- Magnetises one of twelve stator teeth in a 400 V servo motor. Four in series make a phase.
- Tooth: 9 wide and 90 long, with 0.25 film on both flanks. Rounded insulators stand 4.5 high on its ends, and cheeks leave 19.5 along the tooth, from radius 31 to 50.5.
- Neighbouring coil: begins at a line 15° from the tooth's middle, drawn from the motor's axis, with a 0.25 film on it.
- A phase must link 0.110 Wb; each turn adds about 0.92 mWb.
- Current: 8.9 A continuous, 28 A peak. At most 10 W of loss a coil at 120 °C.
- Both ends are soldered into a board that lies 10 to 12 beyond the stack's rear face.
- 120,000 a year.

Four coils share 0.110 Wb, so each needs 0.0275 / 0.00092 = 30 turns.

Enamelled copper of 1.4 mm is laid at a pitch of 1.51, which leaves room for the enamel. Twelve turns fill the first layer: 12 x 1.51 = 18.1 of the 19.5 available. Ten and eight follow. The slot narrows toward the axis, and one more turn at the inner end of the third layer would cross into the neighbour's half.

The coil holds 6.8 m of wire, or 0.106 Ω at 120 °C. At 8.9 A that is 8.4 W, within the 10 allowed.

It is wound straight onto the insulated tooth. The wire steps to the next place at the rear end and climbs to the next layer at the front, so the long sides in the slot stay straight and parallel. Start and finish both leave at the rear and stand 13 past the stack, which brings them 1 through the board for soldering.

The part in build123d (millimetres):

```python
"""Coil. The origin is on the motor's axis, at the middle of the stack's length; Z points to the rear, and X outward along the tooth."""

import math
from build123d import *

DRAFT = 1.5
SHEET_T = 0.5
SHEETS = 180
STACK_L = SHEETS * SHEET_T
TOOTH_W = 9
LINER_T = 0.25
SADDLE_H = 4.5
OUTER_CHEEK_H = 10
WIRE_D, WIRE_PITCH, WIRE_BEND, WIRE_FIRST = 1.4, 1.51, 2.3, 49.45  # IEC 60317-13 grade 2, drawn bare; the pitch has room for its enamel
LAYER_ENDS = (11, 1, 9)  # the place along the tooth, counted from the yoke, at which each layer ends
RING_BOARD_T = 2


def slope(height, angle=DRAFT):
    return height * math.tan(math.radians(angle))


def coil_corners():
    """The wire's way as (corner, bend radius): it steps on at the rear end and climbs a layer at the front end."""
    def corner(place, layer, side, end):
        build = (layer + 0.5) * WIRE_PITCH
        point = Vector(WIRE_FIRST - place * WIRE_PITCH, side * (TOOTH_W / 2 + LINER_T + build), end * (STACK_L / 2 + SADDLE_H + build))
        return point, WIRE_BEND + layer * WIRE_PITCH

    way, place, layer = [], 0, 0
    while True:
        way += [corner(place, layer, 1, 1), corner(place, layer, 1, -1)]
        done = place == LAYER_ENDS[layer] and layer == len(LAYER_ENDS) - 1
        layer += place == LAYER_ENDS[layer] and not done
        way += [corner(place, layer, -1, -1), corner(place, layer, -1, 1)]
        if done:
            break
        place += -1 if layer % 2 else 1
    tip = STACK_L / 2 + OUTER_CHEEK_H + RING_BOARD_T + 1
    for k in (0, -1):
        way[k] = Vector(way[k][0].X, way[k][0].Y, tip), 0
    return way


way = coil_corners()
with BuildPart() as coil:
    with BuildLine() as wire:
        last = way[0][0]
        for (before, _), (corner, radius), (after, _) in zip(way, way[1:], way[2:]):
            come, go = (corner - before).normalized(), (after - corner).normalized()
            reach = slope(radius, come.get_angle(go) / 2)
            Line(last, corner - come * reach)
            last = corner + go * reach
            TangentArc(corner - come * reach, last, tangent=come)
        Line(last, way[-1][0])
    with BuildSketch(Plane(way[0][0], z_dir=(0, 0, -1))):
        Circle(WIRE_D / 2)
    sweep(path=wire.wire())

result = coil.part
```
